The touchscreen in the sloping top of a hotel robot rests on a ledge and must be held and sealed there.

The ledge is a flat frame: 219 x 102 mm at its outer wall, 209 x 92 mm at the opening, with corners of 2.5 mm radius. The screen's cover glass measures 217 x 99 x 2.4 mm, and the display under it, 206 x 88 mm, hangs through the opening. From ledge to the bezel around the glass is 3.5 mm of height; the glass must not stand above that.

The screen weighs 240 g, and the face slopes 20.5 degrees. Guests press on it and set wet glasses on it, and electronics lie right below. A dealer's technician must be able to lift a broken screen out. Make it for 600 robots a year.

Holding and sealing can be one job if the joint is a closed ring. A frame of double-sided foam tape gives that: it bonds glass to ledge, lets no drip past, evens out small errors of flatness, and can be peeled when the screen is changed. Screws or clips would need room on the glass and would still need a seal.

The inner edge follows the opening, 209 x 92 mm, so no adhesive hangs in the display's way. The outer edge is 218 x 101 mm, 0.5 mm inside the ledge's wall, so the frame drops in without curling up. That makes a band 4.5 mm wide, of which the glass covers 3.5 to 4 mm.

At 0.8 mm thick, foam and glass together rise 3.2 mm, which leaves the glass 0.3 mm below the bezel. The frame is cut on a steel-rule die, a cheap tool, with corners of 2.5 mm.

CAD program (FreeCAD, mm):

```python
"""Screen gasket."""

import FreeCAD as App
import Part
from FreeCAD import Vector

SCREEN_W, SCREEN_H, BEZEL_W, BEZEL_DEEP, RECESS = 228, 111, 4.5, 2, 5.5  # SCREEN_W, SCREEN_H: the bezel's outer edge; the screen lies sunk within it
LEDGE = 5
GASKET_T = 0.8
WINDOW_R = 2.5


def window_steps(width, height):
    """The sizes of a window's bezel, of its recess and of the opening within its ledge, each with its depth."""
    return [(width - 2 * inset, height - 2 * inset, deep) for inset, deep in ((0, BEZEL_DEEP), (BEZEL_W, RECESS), (BEZEL_W + LEDGE, 12))]


def gasket_sizes():
    _, (width, height, _), (*inner, _) = window_steps(SCREEN_W, SCREEN_H)
    return (width - 1, height - 1), inner


def rounded_plate(width, height):
    """A plate of the gasket's thickness, centred on the origin, with rounded corners."""
    plate = Part.makeBox(width, height, GASKET_T, Vector(-width / 2, -height / 2, 0))
    corners = [e for e in plate.Edges if e.BoundBox.ZLength > GASKET_T / 2]
    return plate.makeFillet(WINDOW_R, corners)


outer, inner = gasket_sizes()
gasket = rounded_plate(*outer).cut(rounded_plate(*inner)).removeSplitter()

result = gasket
Part.show(result)
```
